The camera head of a small drone tilts between two supports under the chin; this is the right one, which also holds the tilt motor's output shaft still. Datum is the tilt axis at the head's centre plane: x to the right, y rearward, z up.

- Chin: flat at z = 14.2, 2.1 mm thick, with a 1.6 mm hole at x = 21.6, y = 9.8, and a window from x = 18.4 to 22.0 and y = 11.7 to 16.4.
- Output shaft: 2 mm across, with a flat 0.6 mm above its axis, ending at x = 25.4.
- A separate bearing plate, x = 18.5 to 20, closes the inner side. Its 3 mm boss, with a 1.1 mm pilot hole, stands at y = -5.2, z = 2.8 and ends at x = 21.9.
- The head's trunnion, 7.8 mm across, turns in that plate and ends at x = 20.2; nothing but the output shaft may touch its end.
- Screws: thread-forming, 1.4 mm, with 2.7 mm heads; 5 mm long through the chin, 4 mm long into the plate's boss.

The motor gives 20 mN m at its peak. The head weighs 7 g. One per aircraft, 200,000 a year.

I make this a hollow ABS drum, 8.7 mm in radius, with a neck that rises to the chin. It is moulded along the tilt axis, open toward the head, with walls of 1.1 mm.

The shaft must not turn in it, so a boss inside has a D-shaped bore, 0.04 mm under the shaft, which grips the flat over 4.2 mm. The reaction goes up the neck. There a block keys into the chin's window and keeps the cheek from twisting round its single screw. That screw comes down through the chin into a pilot hole in the neck's top, the one feature that needs a side core.

The bearing plate drops into the open side and is held from outside. A notch in the drum's front takes the screw's head down to a seat at x = 23, with 1.1 mm of wall over the plate's boss. Two short ribs, at the drum's top and bottom, stop the plate at x = 20. The outer edge is bevelled.

CAD program (FreeCAD, mm):

```python
"""Right cheek."""

import math
import FreeCAD as App
import Part
from FreeCAD import Vector

WALL = 1.1
DRAFT = 1
RIB_DRAFT = 0.6
GRIP = 0.04
SMALL_PILOT = 1.1
SMALL_CLEAR = 1.6
SMALL_WELL = 3.0
SMALL_BOSS = 3.0
PILOT_DEPTH = 3.9
CHIN_Z = 36.4
CHIN_PAD = 2.1
TILT_Z = 22.2
JOURNAL_END = 20.2
OUTPUT_D = 2
OUTPUT_FLAT = 0.6
OUTPUT_END = 25.4
CHEEK_X, CHEEK_R, CHEEK_BEVEL, PLATE_THICK = (18.5, 24.5, 27.4), 8.7, 2.5, 1.5
CHEEK_TOP = (5.5, 16.5)  # from and to along y, under the chin
CHEEK_SLOPE = ((23.6, 10, 14.2), (1, 0.12, 0.42))  # a point on the facet of the neck, and its normal
CHEEK_NOTCH, NOTCH_SEAT = (5.9, 152), 23  # radius and bearing of the screw, and x of its seat
CHEEK_SCREW, CHEEK_DUCT, DUCT_DEEP = (21.6, 9.8), (11.8, 16.3), 3.4

X = Vector(1, 0, 0)
Z = Vector(0, 0, 1)
ALONG_X = App.Placement(Vector(), App.Rotation(Vector(0, 1, 0), Z, X, "ZXY"))  # (y, z) outlines, levels along x


def lean(height, draft=DRAFT):
    return abs(height) * math.tan(math.radians(draft))


def polar(radius, angle):
    return radius * math.cos(math.radians(angle)), radius * math.sin(math.radians(angle))


def outline(x, y, wide, long, radius=0, z=0, inset=0):
    """A rectangle about (x, y), its corners rounded by radius, moved inward by inset."""
    a, b = wide / 2 - inset, long / 2 - inset
    corners = ((-1, -1), (1, -1), (1, 1), (-1, 1))
    if not radius:
        points = [Vector(x + i * a, y + j * b, z) for i, j in corners]
        return Part.makePolygon(points + points[:1])
    r = radius - inset
    runs = []
    for k, (i, j) in enumerate(corners):
        centre = Vector(x + i * (a - r), y + j * (b - r), z)
        runs.append([centre + Vector(*polar(r, 180 + 90 * k + turn), 0) for turn in (0, 45, 90)])
    edges = []
    for run, following in zip(runs, runs[1:] + runs[:1]):
        edges.append(Part.Arc(*run).toShape())
        edges.append(Part.LineSegment(run[-1], following[0]).toShape())
    return Part.Wire(edges)


def slab(oblong, root, tip, draft=DRAFT, at=ALONG_X, inset=0):
    """A rib, block or pocket that narrows by its draft from root to tip."""
    levels = [(root, inset), (tip, inset + lean(tip - root, draft))]
    solid = Part.makeLoft([outline(*oblong, z=z, inset=i) for z, i in levels], True, True)
    return solid.transformed(at.toMatrix())


def cheek_outline(x, inset):
    """About the tilt axis: a drum, with a neck up to the chin."""
    top, r = CHIN_Z - TILT_Z, CHEEK_R - inset
    start, middle, end = [Vector(x, *polar(r, a)) for a in (118, 225, 330)]
    rear = CHEEK_TOP[1] - 1.45 * inset
    neck = [Vector(x, rear, top - 3.6 - 0.45 * inset), Vector(x, rear, top - inset),
            Vector(x, CHEEK_TOP[0] + 0.25 * inset, top - inset)]
    drum = Part.Arc(start, middle, end).toShape()
    return Part.Wire([drum] + Part.makePolygon([end] + neck + [start]).Edges)


def cheek_body(*levels):
    return Part.makeLoft([cheek_outline(x, inset) for x, inset in levels], True, True)


inner, band, outer = CHEEK_X
top, screw, seat = CHIN_Z - TILT_Z, polar(*CHEEK_NOTCH), inner + PLATE_THICK
notch = ALONG_X * App.Placement(Vector(*screw, 0), App.Rotation(Z, CHEEK_NOTCH[1]))
well = (2, 0, SMALL_WELL + 4, SMALL_WELL, SMALL_WELL / 2 - 0.05)

# everything beyond the facet of the neck
normal = Vector(*CHEEK_SLOPE[1]).normalize()
slope = App.Placement(Vector(*CHEEK_SLOPE[0]), App.Rotation(Z, normal))
beyond = Part.makeBox(80, 80, 80, Vector(-40, -40, 0)).transformed(slope.toMatrix())

room = cheek_body((inner - 1, WALL), (band - 0.4, WALL + 0.1), (outer - WALL, CHEEK_BEVEL + 0.7))
room = room.cut(beyond.translated(normal * -WALL))
ribs = [slab(well, NOTCH_SEAT - WALL, 30, -DRAFT, notch, -WALL),
        slab((CHEEK_SCREW[1], top - 2.25, SMALL_BOSS + 0.4, 5.5), seat, 30, -RIB_DRAFT)]
for y, z in ((0, CHEEK_R + 0.2), (0, 1 - CHEEK_R)):
    ribs.append(slab((y, z, 1.2, 2.4), seat, 30, -RIB_DRAFT))
boss_length = 30 - (JOURNAL_END + 1)
boss = Part.makeCone(4.2 / 2, 4.2 / 2 + lean(boss_length, RIB_DRAFT), boss_length, Vector(JOURNAL_END + 1, 0, 0), X)
room = room.cut(ribs + [boss]).removeSplitter()

part = cheek_body((inner, 0), (band, lean(band - inner, RIB_DRAFT)), (outer, CHEEK_BEVEL))
part = part.cut(beyond)
key = slab((sum(CHEEK_DUCT) / 2, top + (CHIN_PAD - 0.5) / 2, CHEEK_DUCT[1] - CHEEK_DUCT[0], CHIN_PAD + 0.5),
           inner, inner + DUCT_DEEP, RIB_DRAFT)  # keys into the chin
part = part.fuse(key).removeSplitter()
part = part.cut(room)

# a round with one flat, which lies toward +z
output_d, output_length = OUTPUT_D - GRIP, OUTPUT_END + 0.3 - JOURNAL_END
output = Part.makeCylinder(output_d / 2, output_length, Vector(JOURNAL_END, 0, 0), X)
output = output.cut(Part.makeBox(output_length, 2 * output_d, output_d, Vector(JOURNAL_END, -output_d, OUTPUT_FLAT)))

part = part.cut([
    slab(well, NOTCH_SEAT, 29, -DRAFT, notch),
    Part.makeCylinder(SMALL_CLEAR / 2, NOTCH_SEAT - seat, Vector(seat, *screw), X),
    Part.makeCylinder(SMALL_PILOT / 2, PILOT_DEPTH + 1, Vector(*CHEEK_SCREW, top - PILOT_DEPTH), Z),
    output,
])

result = part.removeSplitter()
Part.show(result)
```
